A 680 g foam drone lands on its belly, and may later get an undercarriage. This part gives the undercarriage a firm seat on the soft pod. Datum: y aft from the nose, z up from the belly's lowest point, in mm.

- It lies flush in the pod's skin, in a recess between y 109.9 and 137.1 and below z 12.1, whose front and rear walls open by 2° toward the belly.
- Pod skin: half width 42 and belly at z 1 at y 105; 44 and z 0 at y 155. Below the widest line, at z 43, the section is a superellipse of exponent 4 whose sides lean in by 2°.
- The foam is 4.5 thick along the keel, where the pod is hollow over a width of 28, and 3 must remain.
- Landing load: 20 N upward, spread into the foam.
- Sun, grass and grit.
- 10,000 a year.

The load is small, but foam dents under a point, so the part's work is to spread it. I make it a curved skin that follows the pod, 27 long and 76 to 78 across, rising to z 12 on both sides. Over that area 20 N would be only about 0.01 MPa on the foam, but a 1 mm skin bends too easily to carry a point load out to its edges. So the undercarriage needs a stiff foot, shaped to the plate, at least 40 across and 20 long. It reaches 6 past the hollow on each side, and 20 N on those 240 mm² is 0.08 MPa, where the pod's EPP of 45 g/L takes about 0.2.

The wall is 1 mm at the keel and nearly 1.2 at the rounded corners. With a 0.1 bond line it leaves 3.4 of the keel's foam. The upturned sides stiffen the plate and keep it from sliding sideways.

ASA stands sunlight without paint, and injection moulding gives the double curve directly. The front and rear edges have 1° of draft. With the recess's 2° the joint there widens from 0.1 at the top to 0.7 at the keel, and must be filled flush with a flexible adhesive to keep grit and grass out. I leave the face free of holes, because the undercarriage's fixing isn't known yet.

The part in CadQuery (millimetres):

```python
"""Belly plate. The seat for an optional undercarriage."""

import math
import cadquery as cq

DRAFT = 1  # plastics
FOAM_DRAFT = 2
BOOM_Z = 43  # boom axis, and the pod's widest line
POD_LENGTH = 340
POD_ROWS = (
    (0, 18, 36, 51, 3.5, 3),
    (2, 24, 26, 53, 3.5, 3),
    (6, 27, 17, 55, 3.5, 3.5),
    (14, 30, 10, 58, 3.5, 4),
    (28, 33, 6, 63, 3.5, 4),
    (60, 38, 4, 74, 3.5, 4),
    (105, 42, 1, 82, 3.5, 4),
    (155, 44, 0, 85, 3.5, 4),
    (205, 44, 3, 83, 3.2, 3.5),
    (250, 41, 9, 78, 3, 3),
    (290, 32, 18, 71, 2.6, 2.6),
    (320, 21, 26, 63, 2.2, 2.2),
    (POD_LENGTH, 12, 31, 55, 2, 2),
)
BELLY_Y, BELLY_TOP, BELLY_WALL = (110, 137), 12, 1


def tan(degrees):
    return math.tan(math.radians(degrees))


def running(steps):
    """Running totals of the steps, from 0."""
    totals = [0]
    for step in steps:
        totals.append(totals[-1] + step)
    return totals


def bisect(run, s):
    """How many of the rising values in run are not above s."""
    return sum(value <= s for value in run)


def even(rows, count):
    """Rows at even steps, on curves that pass through the given ones and never overshoot them."""
    steps = [math.hypot(b[0] - a[0], 3 * max(abs(v - u) for u, v in zip(a[1:4], b[1:4]))) for a, b in zip(rows, rows[1:])]
    rates = [[(v - u) / h for u, v in zip(a, b)] for a, b, h in zip(rows, rows[1:], steps)]
    slopes = [rates[0], *([2 * p * q / (p + q) if p * q > 0 else 0 for p, q in zip(a, b)] for a, b in zip(rates, rates[1:])), rates[-1]]
    run, out = running(steps), []
    for i in range(count):
        s = i * run[-1] / (count - 1)
        k = min(bisect(run, s), len(steps)) - 1
        t, h = (s - run[k]) / steps[k], steps[k]
        weights = ((1 + 2 * t) * (1 - t) ** 2, t * t * (3 - 2 * t), t * (1 - t) ** 2 * h, t * t * (t - 1) * h)
        out.append([sum(w * v for w, v in zip(weights, values)) for values in zip(rows[k], rows[k + 1], slopes[k], slopes[k + 1])])
    return out


def hull_section(y, half, low, high, full_above, full_below, mid, draft):
    """A full oval across y, widest at mid, with draft both ways from there."""
    edges = []
    for rise, power in ((high - mid, full_above), (low - mid, full_below)):
        lean = tan(draft) * abs(rise)
        fine = []
        for k in range(401):
            cos, up = math.cos(k * math.pi / 400), math.sin(k * math.pi / 400) ** (2 / power) if 0 < k < 400 else 0
            fine.append(cq.Vector((half - lean * up) * math.copysign(abs(cos) ** (2 / power), cos), y, mid + rise * up))
        run = running((b - a).Length for a, b in zip(fine, fine[1:]))
        spots = [(bisect(run, s := run[-1] * k / 12) - 1, s) for k in range(1, 12)]
        points = [fine[0], *(fine[i] + (fine[i + 1] - fine[i]) * ((s - run[i]) / (run[i + 1] - run[i])) for i, s in spots), fine[-1]]
        ways = [cq.Vector(-lean, 0, way * rise).normalized() * (run[-1] / 12) for way in (1, -1)]
        edges.append(cq.Edge.makeSpline(points, tangents=ways, parameters=list(range(13)), scale=False))
    return cq.Wire.assembleEdges(edges)


def pod_skin(grow=0):
    rows = even(POD_ROWS, 36)
    sections = [hull_section(y, w + grow, low - grow, high + grow, a, b, BOOM_Z, FOAM_DRAFT) for y, w, low, high, a, b in rows]
    return cq.Workplane(obj=cq.Solid.makeLoft(sections))


y0, y1 = BELLY_Y
lean = 14 * tan(DRAFT)
plate = (
    cq.Workplane("YZ")
    .polyline([(y0, BELLY_TOP), (y0 + lean, BELLY_TOP - 14), (y1 - lean, BELLY_TOP - 14), (y1, BELLY_TOP)])
    .close()
    .extrude(50, both=True)
    .intersect(pod_skin())
    .cut(pod_skin(-BELLY_WALL))
)

result = plate
```
